We need the bracket between a small propeller motor and the foam tail of an aircraft. Datum: the tail's face, on the motor's axis; mm.

- Motor: base 14.5 diameter, four M2 threads on a 9 circle, 2.6 deep, with the windings just behind. Screws are M2 x 4 with 3.8 heads. The turning shaft ends 0.4 inside the base, in the middle, and must not rub.
- Tail: round face, 17 diameter, with room 11 wide and 2.5 deep for the screw heads, from 5.5 above the axis down through the tail's underside.
- Socket in the foam: starts 2.5 forward of the face and is 12 long. Its bore is 5.25 diameter with a flat 1.95 below the axis, narrowing at 0.5° a side.
- Lock: one M2 screw from below, 7.5 forward of the face, reaching 2.1 above the axis.
- Thrust 3 N towards the tail, torque 0.022 N m.
- Motors are changed on a repair bench.
- 3,000 a year.

Thrust should go straight into the foam and torque into the socket, so the mount is a plate with a stub, moulded in one piece in glass-filled nylon.

The plate is 17 mm across, the full size of the tail's face. Some 80 mm² of it bears on foam around the screw-head room: 3 / 80 = 0.04 MPa. It is 1.5 mm thick, so an M2 x 4 screw enters the motor by 2.5 mm and stops short of the windings.

The stub is 5 mm in diameter and 13.5 mm long, which leaves 1 mm free at the socket's far end. Its flat, 1.9 mm from the axis, sets the motor's angle. A tapped cross hole takes the lock screw, which pulls flat against flat; that one screw frees the motor.

A recess 3 mm wide and 3 mm deep in the middle keeps clear of the shaft's end. Draft of 0.5 degrees and a chamfered tip help the stub out of the tool and into the socket.

The part in CadQuery (millimetres):

```python
"""Motor mount. Its origin is on the axis at the motor's base, 1.5 aft of the tail's face; z points aft and y down."""

import math
import cadquery as cq

TAIL_X = 5
TAIL = [(TAIL_X, 8.5), (30, 12), (55, 13)]  # cone that carries the motor: x, radius
MOUNT_T, HEAD_ROOM = 1.5, (2.5, 11)  # in the foam, for the motor screws' heads: depth, width
STUB_D = 5
STUB_CORE = (3, 3)
LOCK_AT = 7.5
STUB_FLAT = 1.9
SOCKET_L = 12
SOCKET_W = 7.8
MOTOR_PCD = 9
STUB_L = HEAD_ROOM[0] + SOCKET_L - 1


def stub_section(plane, diameter, flat):
    r = diameter / 2
    x = math.sqrt(r**2 - flat**2)
    return plane.moveTo(-x, flat).threePointArc((0, -r), (x, flat)).close()


def mount_blank():
    disc = cq.Workplane("XY").circle(TAIL[0][1]).extrude(-MOUNT_T, taper=1)

    inset = STUB_L * math.tan(math.radians(0.5))
    stub = stub_section(cq.Workplane("XY", origin=(0, 0, -MOUNT_T)), STUB_D, STUB_FLAT)
    stub = stub_section(stub.workplane(offset=-STUB_L), STUB_D - 2 * inset, STUB_FLAT - inset)
    stub = stub.loft(ruled=True).faces("<Z").edges().chamfer(0.5)

    # clears the end of the motor's shaft
    core = cq.Workplane("XY").circle(STUB_CORE[0] / 2).extrude(-STUB_CORE[1], taper=2)
    screws = (
        cq.Workplane("XY")
        .polarArray(MOTOR_PCD / 2, 45, 360, 4)
        .circle(1.1)
        .extrude(MOUNT_T, both=True)
    )
    return disc.union(stub).cut(core).cut(screws)


def lock_plane():
    """The seat of the mount screw's head, under the socket."""
    return cq.Plane(origin=(0, SOCKET_W / 2, -MOUNT_T - LOCK_AT), xDir=(1, 0, 0), normal=(0, 1, 0))


lock_hole = cq.Workplane(lock_plane()).circle(1).extrude(-SOCKET_W)  # M2

result = mount_blank().cut(lock_hole)
```
